- The panel closes the opening in a toy robot's crown, keeps a push key in, and lets sound through to a microphone below its left half.
- Datum: x from the middle, y from the shell's front edge (rearward negative), z from the floor, in mm.
- Opening in the rear shell: 24.2 wide at its back edge, y = -12.4, and slightly wider toward the front, where it is open.
- A groove in each side of the opening, z = 79.05 to 80.15, reaches x = ±13.1. It is open to the front.
- Key: 9.2 × 5.5, centred on x = 5.8, y = -8.4. Its flange stands out 0.85 at front and back and 0.9 toward the middle. The flange's top lies at z = 81.75 at x = 0 and falls 0.8 by x = 12. The key needs 0.3 of upward play.
- A headband covers the front 5 mm, with its underside at z = 83.6 in the middle.
- A finger may press with 15 N.
- 300,000 a year.

The shell's grooves are open to the front, so the panel slides in from there on two feet, 1 mm thick and 26 mm across, and is then glued. Downward presses go through its side legs into the grooves.

It is an ABS arch with a 1.3 mm roof. The crown peaks at z = 83.35, under the headband, and falls 0.8 mm to each side. This puts the roof's underside 0.3 mm above the key's flange, which is the play the key needs. The key's hole is 9.5 × 5.8 mm: 0.15 mm clear all round, and too small for the flange.

On the left a pad of the key's size stands only 0.2 mm proud, with a 6.5 × 1.8 mm slot through it for the microphone. The arch is open below and at both ends, so a plain core forms its inside.

The part in CadQuery (millimetres):

```python
"""Crown panel."""

import cadquery as cq

WALL = 1.3
RIB_DRAFT = 0.6
PLAY = 0.1
SIDES = (-1, 1)
PANEL_W, PANEL_BACK, PANEL_TOP, PANEL_FALL = 24, -12.3, 83.35, 0.8
PANEL_FOOT_Z, PANEL_FOOT_T, PANEL_FOOT_W = 79.1, 1, 26
KEY_X = 5.8
KEY_Y = -8.4
KEY_L = 9.2
KEY_W = 5.5
MIC_SLOT = (6.5, 1.8)


def block(xs, ys, start, end, draft=0.0, corner=0.0):
    """An upright block; a positive draft narrows it toward the end."""
    (x0, x1), (y0, y1) = sorted(xs), sorted(ys)
    outline = cq.Sketch().rect(x1 - x0, y1 - y0)
    if corner:
        outline = outline.vertices().fillet(corner).reset()
    return (
        cq.Workplane("XY", origin=((x0 + x1) / 2, (y0 + y1) / 2, start))
        .placeSketch(outline)
        .extrude(end - start, taper=draft)
    )


def span(centre, size):
    return (centre - size / 2, centre + size / 2)


def crown_curve(rise, front, back):
    """All that lies under the panel's crown, raised by rise."""
    r = (PANEL_W / 2) ** 2 / (2 * PANEL_FALL)
    return cq.Workplane("XZ", origin=(0, front, PANEL_TOP - r)).circle(r + rise).extrude(front - back)


def make_crown_panel():
    panel = block(span(0, PANEL_W), (PANEL_BACK, -PLAY), PANEL_FOOT_Z, 85, RIB_DRAFT, 0.5)
    panel = panel.intersect(crown_curve(0, 1, -15))

    hollow = (
        block(span(0, PANEL_W - 2.2), (-15, 1), 78, 85, RIB_DRAFT)
        .union(block((-15, 15), (-5.5, 1), 78, 85, RIB_DRAFT))
        .intersect(crown_curve(-WALL, 2, -16))
    )
    panel = panel.cut(hollow)

    for s in SIDES:
        panel = panel.union(
            block(
                (s * (PANEL_W / 2 - 0.6), s * PANEL_FOOT_W / 2),
                (PANEL_BACK + 0.6, -5.8),
                PANEL_FOOT_Z,
                PANEL_FOOT_Z + PANEL_FOOT_T,
            )
        )

    key = block(span(-KEY_X, KEY_L), span(KEY_Y, KEY_W), 80, 85, 0, 0.5).intersect(
        crown_curve(0.2, 1, -15).cut(crown_curve(-0.5, 1, -15))
    )
    return (
        panel.union(key)
        .cut(block(span(-KEY_X, MIC_SLOT[0]), span(KEY_Y, MIC_SLOT[1]), 80, 85, 0, 0.5))
        .cut(block(span(KEY_X, KEY_L + 0.3), span(KEY_Y, KEY_W + 0.3), 80, 85, 0, 0.6))
    )


result = make_crown_panel()
```
